We need a seat for the gear motor that turns a fabric table; 30 a year. Datum: the motor's output axis in mid position, on the seat's top face, x along the base beam. The beam is painted steel tube. Its side face is at y = -132 and reaches from 31 below the datum to 19 above.

The reducer stands on top, held by four M6 through bolts at (-40, ±40) and (62, ±40). It must shift 10 mm each way along x to tension a V-belt. A lug 40 wide and 9.5 thick, for the tensioning screw, stands at x = 90 to 99.5, centred on y = 0. Three 12.7 mm guard posts stand at (70, -109), (88, -59) and (41, -70).

The unit weighs 10 kg, mostly outboard. The belt's two strands together pull about 720 N, 130 above the seat, with 480 N of it toward the beam. The floor is 56 below.

The seat is a bracket off the side of a steel beam, so I make it from S235 plate and weld its edge to the beam; lug and posts are welded on too. It is 171.5 x 188 mm and 9.5 mm thick.

The belt pull bends it most: 480 N x 0.13 m = 62 N m. At the weld the section modulus is 171.5 x 9.53²/6 = 2,600 mm³, which gives 24 MPa. The weight bends it the other way. Stiffness matters more than strength here, because a seat that tips lets the pulley lean.

The four bolt holes are slots with 20 mm between end centres, all along x, so the motor moves without turning. They are 9.6 mm wide, about the plate's thickness, which the laser cuts cleanly. That is loose on M6, so thick washers must bridge them. The plate runs 6 mm past the lug to leave room for its weld.

The model, in build123d:

```python
"""Drive plate. Its underside is z = 0, so the brief's datum, on the top face, lies at z = T10; x and y are the brief's."""

import math
from build123d import *

T10 = 9.53
BASE_W = 76.2
TABLE_DRIVE = (-190, 170, 56)
BELT_TAKE_UP = 10
LUG_X = 90
UP = (0, 0, 1)
ADD, CUT = Mode.ADD, Mode.SUBTRACT


def polar(r, angle, centre=(0, 0)):
    return (centre[0] + r * math.cos(math.radians(angle)), centre[1] + r * math.sin(math.radians(angle)))


def plate(corners, t, r=0, z=0, mode=ADD):
    with BuildSketch(Plane.XY.offset(z)) as outline:
        Polygon(*corners, align=None)
        if r:
            fillet(outline.vertices(), r)
    extrude(outline.sketch, t, dir=UP, mode=mode)


def rectangle(x, y):
    return [(x[0], y[0]), (x[1], y[0]), (x[1], y[1]), (x[0], y[1])]


def slot(a, b, w, z, depth):
    with BuildSketch(Plane.XY.offset(z)) as shape:
        SlotCenterPoint(((a[0] + b[0]) / 2, (a[1] + b[1]) / 2), b, w)
    extrude(shape.sketch, -depth, mode=CUT)


def worm_holes(a):
    return [(u, v) for u in (-a, a) for v in (a, -1.55 * a)]


def turned_by(spots, angle, centre=(0, 0)):
    return [polar(math.hypot(u, v), angle + math.degrees(math.atan2(v, u)), centre) for u, v in spots]


with BuildPart() as seat:
    plate(rectangle((-66, LUG_X + T10 + 6), (BASE_W / 2 - TABLE_DRIVE[1], 56)), T10, 2)
    for x, y in turned_by(worm_holes(40), 90):
        slot((x - BELT_TAKE_UP, y), (x + BELT_TAKE_UP, y), 9.6, T10, T10)

result = seat.part
```
